- Carries two rollers at the upper end of a scissor lift's inner arms, one outside each arm.
- All positions are from the lift's mid-plane. The arms are 40 mm thick, centred at ±205 mm, with 50 mm bores. They are welded as a pair, and the bores line up within 0.2 mm.
- The rollers occupy 255 to 295 mm on each side, on bronze bushes of 50 mm bore, and need 0.5 mm of end play.
- The frame's side beams begin at ±330 mm.
- Worst load: 16 kN on a roller, up or down. Motion is slow and partial.
- Rollers must come off for service with hand tools.
- Yearly need: 20.

The roller's middle is 50 mm outside the arm, so 16 kN bends the axle with 0.8 kN m. At 49.75 mm diameter that is 66 MPa at the arm's face. 42CrMo4 is far from its limit there, and a ground surface suits the bronze.

The 0.25 mm of play is set by the welded arms: their bores may be 0.2 mm out of line, and a closer axle might not pass through both.

It is made from bright bar, turned at the ends and ground, 607 mm long, with 1 mm chamfers to lead it through the bores. A 2.15 mm circlip groove starts at 295.5 mm on each side, which leaves the roller its 0.5 mm. The grooves lie outside the rollers, where there is no bending. The ends reach 303.5 mm, 26.5 mm short of the beams. That alone is too little to draw a roller, which is 45 mm long with its bush's flange. But only the circlips hold the axle: with one out, it slides 26.5 mm the other way, up to the far beam, and leaves 660 - 607 = 53 mm at the free end. The roller is drawn off into that gap, with 8 mm to spare, and rolled out through the open end of its track. So the rollers come off in place with hand tools: bent circlip pliers, and a jack under the side beam that takes the frame's weight off the roller. The arms hold the frame up, so they stay pinned; before any circlip is touched, the load must be off and the lift let down onto its service props.

CAD program (FreeCAD, mm):

```python
"""Top axle."""

import FreeCAD as App
import Part
from FreeCAD import Vector

CLIP = {30: (28.6, 1.5, 1.6), 40: (37.5, 1.75, 1.85), 50: (47, 2, 2.15)}  # DIN 471: groove, ring thickness, groove width
JIG_FIT = 0.25
END_PLAY = 0.5
LEAD = 1
ARM_T = 40
AXLE_D = 50
SHEAR_GAP = 30  # between the arms, and from an arm to all that it passes sideways (EN 1570-1)
INNER_Y = 205  # middle planes of the arms


def shaft(d, z0, z1):
    r = (d - JIG_FIT) / 2
    rod = Part.makeCylinder(r, z1 - z0, Vector(0, 0, z0))
    return rod.makeChamfer(LEAD, [e for e in rod.Edges if isinstance(e.Curve, Part.Circle)])


def clip_groove(d, z):
    """A DIN 471 groove from z upward."""
    root, _, width = CLIP[d]
    base = Vector(0, 0, z)
    return Part.makeCylinder(d, width, base).cut(Part.makeCylinder(root / 2, width, base))


TOP_CLIP = INNER_Y + 1.5 * ARM_T + SHEAR_GAP + END_PLAY
CLIP_LAND = 8
clip = TOP_CLIP

part = shaft(AXLE_D, -clip - CLIP_LAND, clip + CLIP_LAND)
part = part.cut(clip_groove(AXLE_D, clip))
part = part.cut(clip_groove(AXLE_D, -clip - CLIP[AXLE_D][2]))

result = part
Part.show(result)
```
